- The underside of a light collar round a robot's base. It closes the collar from below and backs the lower edge of the light's diffuser.
- Datum: the robot's vertical axis at the foot's underside; x forward, y left, z up, in mm.
- Base: round, radius 96.6 at z 145. Behind it a connector box reaches up to z 144.
- Collar above: a circle of radius 126 joined by tangents to two rear corners of radius 20 at (-112, ±50). Its wall is 3 thick, with its lower rim at z 155. Six bosses end at z 148, on radius 108 at ±30°, ±85° and ±140° from the front, with pilots for 2.9 mm tapping screws.
- Diffuser: acrylic, radius 123 to 126, standing on z 155, ±102° from the front. It grows with heat.
- A cable gland, 13 across, rises to z 158 at (-108, -44).
- Visible, indoors. 150 a year.

At 150 a year, a large shallow ring with a thin lip doesn't repay a mould. It is sintered in PA12 and painted.

The floor is 3 mm thick, from z 145 to 148. That clears the connector box by 1 mm and meets the six bosses. A wall of the collar's own outline rises to z 155, so the two halves meet in one line. The lower outer edge is rounded to 4 mm.

The 195 mm hole leaves 1 mm round the base. Six 3.4 mm holes take the tapping screws from below, where nobody sees the heads. A 16 mm hole lets the cable gland through.

Behind the diffuser a lip stands 3 mm higher than the wall, so that the acrylic can't be pushed in. It stays 0.4 mm clear, which lets the acrylic slide as it warms. The lip runs 2° past each end of the diffuser.

The part in build123d (millimetres):

```python
"""Collar tray."""

import math
from collections import namedtuple
from functools import cache
from build123d import *

X, Y, Z = Vector(1, 0, 0), Vector(0, 1, 0), Vector(0, 0, 1)
SHELL = 2.5  # wall of the nylon covers
SEAM = 0.4
LEAD_IN = 0.5  # chamfer at the mouth of a seat
PITCH = {2: 0.4, 3: 0.5, 4: 0.7, 5: 0.8, 6: 1.0, 8: 1.25, 10: 0.75, 12: 1.0, 16: 1.0, 20: 1.0}
CLEAR = {2: 2.4, 3: 3.4, 4: 4.5, 5: 5.5, 6: 6.6, 8: 9}
RUN_ON = {"tapped": 2, "tapped flat": 1.6}  # pitches that the tap drill runs on past a blind thread
TAPPING_PILOT = 2.3
Holes = namedtuple("Holes", "spots way d depth kind sink", defaults=("through", None))  # kind: through, blind, pointed, tapped, tapped flat, tapped through, reamed; sink: (d, depth), depth 0 for a cone
Bore = namedtuple("Bore", "at way steps")  # steps: (d, depth from the mouth, True for a seat that fits)
Flat = namedtuple("Flat", "plane circles above")  # a milled face: what stands above the plane inside the outline goes


def facing(at, way):
    """The plane at a point whose normal is the given way."""
    way = Vector(way).normalized()
    across = Y if abs(way.X) > 0.99 else X
    return Plane(origin=at, x_dir=across - way * across.dot(way), z_dir=way)


def level(spots, z):
    return [Vector(x, y, z) for x, y in spots]


def both(spots):
    """Each spot and its mirror image."""
    return [(a, b * s) for a, b in spots for s in (1, -1)]


def polar(r, degrees):
    return r * math.cos(math.radians(degrees)), r * math.sin(math.radians(degrees))


def rod(at, way, d, length):
    return Solid.make_cylinder(d / 2, length, facing(at, way))


def turned(section, at=(0, 0, 0), way=Z):
    """A body of revolution from its half section (r, along)."""
    half = Face(Wire.make_polygon([(r, 0, z) for r, z in section]))
    return Solid.revolve(half, 360, Axis.Z).moved(facing(at, way).location)


def cutters(feature, above=0.0):
    """The room that a milled face, a stepped bore or a row of holes takes out."""
    if isinstance(feature, Flat):
        return [drawn(*feature)]
    if isinstance(feature, Bore):
        section, top = [(0, above)], 0
        for d, depth, fits in feature.steps:
            edge = LEAD_IN * fits
            section += [(d / 2 + edge, -top or above), (d / 2 + edge, -top), (d / 2, -top - edge), (d / 2, -depth)]
            top = depth
        return [turned(list(dict.fromkeys(section + [(0, -top)])), feature.at, feature.way)]
    r, section = feature.d / 2, [(0, above)]
    if feature.sink:
        wide, deep = feature.sink[0] / 2, feature.sink[1]
        section += [(wide, above), (wide, -deep), (r, -deep or r - wide)]
    else:
        section += [(r, above)]
    section += [(r, -feature.depth)]
    if feature.kind in RUN_ON:
        core, floor = r - PITCH[feature.d] / 2, feature.depth + RUN_ON[feature.kind] * PITCH[feature.d]
        section += [(core, -feature.depth), (core, -floor), (0, -floor - core * math.tan(math.radians(20)) * (feature.kind == "tapped"))]
    else:
        section += [(0, -feature.depth - r * math.tan(math.radians(31)) * (feature.kind == "pointed"))]
    return [turned(list(dict.fromkeys(section)), spot, feature.way) for spot in feature.spots]


def cut(*features, above=0.0):
    """Takes holes, bores and solids out of the part that is being built."""
    for feature in features:
        add(cutters(feature, above) if isinstance(feature, (Holes, Bore, Flat)) else feature, mode=Mode.SUBTRACT)


def outline(circles, inset=0.0):
    """The face inside a band laid anticlockwise round circles (x, y, r); a negative radius is a hollow."""
    if len(circles) == 1:
        return Face(Wire.make_circle(circles[0][2] - inset, Plane(circles[0][:2])))
    round_ = [(Vector(x, y), r - inset) for x, y, r in circles]
    pairs = list(zip(round_, round_[1:] + round_[:1]))
    turns = [math.atan2((b - a).Y, (b - a).X) - math.acos((ra - rb) / (b - a).length) for (a, ra), (b, rb) in pairs]
    outs, edges = [Vector(math.cos(t), math.sin(t)) for t in turns], []
    for ((a, ra), (b, rb)), out, then in zip(pairs, outs, outs[1:] + outs[:1]):
        edges += [Edge.make_line(a + out * ra, b + out * rb), Edge.make_tangent_arc(b + out * rb, Vector(-out.Y, out.X), b + then * rb)]
    return Face(Wire(edges))


def drawn(plane, circles, length, inset=0.0):
    return Solid.extrude(plane * outline(circles, inset), plane.z_dir * length)


def span(d, low, high):
    return rod((0, 0, low), Z, d, high - low)


LEAD_GLAND = 8
BASE_R = 99
BASE_DRAFT = 1.1
FOOT_T = 20
LIGHT_LEAD = (-108, -44)  # the light strip's lead rises here


def barrel_r(z):
    return BASE_R - (z - FOOT_T) * math.tan(math.radians(BASE_DRAFT))


COLLAR_R = 126
COLLAR_LOW = 145
COLLAR_TOP = 192
COLLAR_EDGE = 11
COLLAR_WALL = 3
COLLAR = [(0, 0, COLLAR_R), (-112, 50, 20), (-112, -50, 20)]
BAND, BAND_ANGLE = (155, 177), 102  # the lit band: heights, and degrees to each side of the front
BAND_LIP = 3
TRAY_FLOOR = COLLAR_LOW + COLLAR_WALL
TRAY_SCREWS = Holes(level(both([polar(108, a) for a in (30, 85, 140)]), TRAY_FLOOR), -Z, TAPPING_PILOT, 9, "blind")  # clear of the connector box


def arc(r0, r1, heights, angle):
    """Part of a ring, to each side of the front."""
    half = Face(Wire.make_polygon([(r0, 0, heights[0]), (r1, 0, heights[0]), (r1, 0, heights[1]), (r0, 0, heights[1])]))
    return Solid.revolve(half.rotate(Axis.Z, -angle), 2 * angle, Axis.Z)


def backing(z, up, gap):
    """A lip behind the diffuser's edge at z, and its root in the wall."""
    inner = COLLAR_R - COLLAR_WALL
    return [arc(inner - SHELL, inner - gap, (z, z + BAND_LIP * up), BAND_ANGLE + 2), arc(inner - SHELL, inner + 1, (z, z - BAND_LIP * up), BAND_ANGLE + 2)]


def collar_body(wall):
    with BuildPart() as part:
        extrude(Plane.XY.offset(COLLAR_LOW + wall) * outline(COLLAR, wall), amount=COLLAR_TOP - COLLAR_LOW - 2 * wall, dir=Z)
        fillet(part.faces().sort_by(Axis.Z)[-1].edges(), COLLAR_EDGE - wall)
        fillet(part.faces().sort_by(Axis.Z)[0].edges(), COLLAR_WALL + 1 - wall)
    return part.part


@cache
def make_collar_tray():
    with BuildPart() as tray:
        add(collar_body(0))
        cut(collar_body(COLLAR_WALL), span(3 * COLLAR_R, BAND[0], COLLAR_TOP), span(2 * barrel_r(COLLAR_LOW) + 2, 0, COLLAR_TOP))
        add(backing(BAND[0], 1, SEAM))
        cut(Holes(TRAY_SCREWS.spots, Z, CLEAR[3], COLLAR_WALL), Holes(level([LIGHT_LEAD], TRAY_FLOOR), Z, 2 * LEAD_GLAND, COLLAR_WALL))
    return tray.part


result = make_collar_tray()
```
